- Closes one side of the fan housing on a vacuum pump and turns the fan's air forward, along the oil case. Each pump has one on the left and one on the right.
- Datum: shaft axis at the housing's front face; x toward the motor, y outward, z up (mm).
- The housing's side is flat at y = 106.8, from x = 0 to 69. At the top it rounds over with an 11 mm radius onto a shelf at about z = 138.7. The shelf ends at a raised deck, at y = 92.5, whose edge is at z = 141.4.
- The opening to cover lies within x = 14 to 58 and z = −72 to 114.
- Air leaves at the front, where the housing is cut back to y = 96 over about 140 mm of height. About 10 L/s must pass, but no 12 mm test finger.
- Below: a rail, top at z = −100.
- Load: a hand's push. Indoors, up to 35 °C.
- 1,200 a year; outer limit y = 125.

The cover only guides air and keeps fingers out, so 1.2 mm DC01 sheet is enough, laser-cut, rolled over at the top and painted.

Its flat panel lies on the housing at y = 106.8. Over the cut-back edges this leaves 106.8 − 96 = 10.8 mm, under the 12 mm finger. The air passes at 0.010 m³/s / (0.14 × 0.0108 m²) = 6.6 m/s.

The top bends inward on a 10 mm inside radius, round the housing's shoulder, and ends in a 3 mm flat lip. The lip stops 1.3 mm from the deck, and its top lies level with the deck's edge. At the bottom the panel ends 1 mm above the rail. It is 68 mm long, half a millimetre short of the housing at each end, so it never stands in the joints.

Two M4 screws hold it, at z = −83 and 124, where the housing is solid below and above the opening. Both are at mid-length, so one piece, turned round, fits either side.

CAD program (FreeCAD, mm):

```python
"""Side cover. Here y points inward, and x = 0 is at mid-length, 34.5 mm from the housing's front face."""

import math

import FreeCAD as App
import Part
from FreeCAD import Vector

CLEAR = {3: 3.4, 4: 4.5, 5: 5.5, 6: 6.6, 8: 9}
FOOT_H = 10
RAIL_H = 25
AXIS_Z = 135
BOTTOM = FOOT_H + RAIL_H - AXIS_Z
HALF_W = 108
HOUSING_L = 69
COVER_L, COVER_T, COVER_R, COVER_LIP, COVER_TOP = HOUSING_L - 1, 1.2, 10, 3, 141.3
COVER_SCREWS = [(HOUSING_L / 2, z) for z in (-83, 124)]

y, z, low = -HALF_W, COVER_TOP, BOTTOM + 1
lip = y + COVER_T + COVER_R + COVER_LIP

# The bend's inner and outer arcs share one centre
x = -COVER_L / 2
bend_y = y + COVER_T + COVER_R
bend_z = z - COVER_T - COVER_R
outer_r = COVER_R + COVER_T
diagonal = Vector(0, -math.sqrt(0.5), math.sqrt(0.5))
centre = Vector(x, bend_y, bend_z)

outer_low = Vector(x, y, low)
inner_low = Vector(x, y + COVER_T, low)
inner_start = Vector(x, y + COVER_T, bend_z)
inner_end = Vector(x, bend_y, z - COVER_T)
lip_inner = Vector(x, lip, z - COVER_T)
lip_outer = Vector(x, lip, z)
outer_start = Vector(x, bend_y, z)
outer_end = Vector(x, y, bend_z)

profile = Part.Wire([
    Part.LineSegment(outer_low, inner_low).toShape(),
    Part.LineSegment(inner_low, inner_start).toShape(),
    Part.Arc(inner_start, centre + diagonal * COVER_R, inner_end).toShape(),
    Part.LineSegment(inner_end, lip_inner).toShape(),
    Part.LineSegment(lip_inner, lip_outer).toShape(),
    Part.LineSegment(lip_outer, outer_start).toShape(),
    Part.Arc(outer_start, centre + diagonal * outer_r, outer_end).toShape(),
    Part.LineSegment(outer_end, outer_low).toShape(),
])
cover = Part.Face(profile).extrude(Vector(COVER_L, 0, 0))

for _, h in COVER_SCREWS:
    cover = cover.cut(Part.makeCylinder(CLEAR[4] / 2, COVER_T, Vector(0, y, h), Vector(0, 1, 0)))

result = cover
Part.show(result)
```
